The left wall of a trailer's battery and inverter box. x runs forward from the wheel axle, y to the left from the centreline, heights from the ground.

The wall stands on a flat bed at 128 mm and ends level with the box's top at 598. Its outside runs at y = 252 from x = −362 to 210, then straight inward to y = 228 at x = 422, because the box narrows towards the drawbar. Floor, top, front and rear panels, all aluminium, meet its inner face and are joined to it all along, except that the floor is cut away for 128 mm at the axle. A 35 mm stub axle passes through it at x = 0, height 195, in a rubber sleeve 40 mm outside.

Together the four walls carry about 40 kg of lid and tools over bumps. Rain must stay out. Quantity: 40 a year.

The wall changes direction once, by only 6.5°. Two flat panels would need an upright weld 470 mm long, in plain view and one more place to leak. One sheet with a single bend avoids it.

I laser-cut it from 3 mm 5052-H32, which folds and welds well and stands the weather under paint. The flat is about 785 × 470 mm and weighs 3 kg. The bend has a 4 mm inner radius, more than the sheet's thickness. Since the other panels are welded along all four edges, but for the gap in the floor, 3 mm is stiff enough for a share of 40 kg without ribs or flanges.

The only opening is a 40 mm hole for the axle's sleeve, with its centre 67 mm above the lower edge. It is cut in the flat, well away from the bend.

The part in OpenSCAD (millimetres):

```openscad
// Left side.

$fn = 96;

TRAILER_WHEEL = 390;
BOX_REAR = -362;
BOX_KINK = 210;
BOX_FRONT = 422;
BOX_Y = 252;
BOX_FRONT_Y = 228;
BOX_Z = 128;
BOX_TOP = 598;
BOX_SKIN = 3;
HANGER_Y = BOX_Y - 14;
AXLE_Z = TRAILER_WHEEL / 2;

BEND_R = 4;  // inner radius
BEND_ANGLE = atan2(BOX_Y - BOX_FRONT_Y, BOX_FRONT - BOX_KINK);
BEND_STEPS = 6;

// Points around the bend at radius r, from the rear to the front.
function bend(r) =
    let (outer_r = BEND_R + BOX_SKIN,
         centre = [BOX_KINK - outer_r * tan(BEND_ANGLE / 2), BOX_Y - outer_r])
    [for (i = [0:BEND_STEPS])
        let (a = BEND_ANGLE * i / BEND_STEPS)
        centre + r * [sin(a), cos(a)]];

function reversed(points) = [for (i = [len(points) - 1:-1:0]) points[i]];

// The section of the bent sheet: its outside, then back along its inside.
module strip(t) {
    front = [BOX_FRONT, BOX_FRONT_Y];
    polygon(concat(
        [[BOX_REAR, BOX_Y]],
        bend(BEND_R + t),
        [front, front - t * [sin(BEND_ANGLE), cos(BEND_ANGLE)]],
        reversed(bend(BEND_R)),
        [[BOX_REAR, BOX_Y - t]]
    ));
}

difference() {
    translate([0, 0, BOX_Z])
        linear_extrude(BOX_TOP - BOX_Z)
            strip(BOX_SKIN);

    // Stub axle hole
    translate([0, HANGER_Y, AXLE_Z])
        rotate([-90, 0, 0])
            cylinder(d = 40, h = 20);
}
```
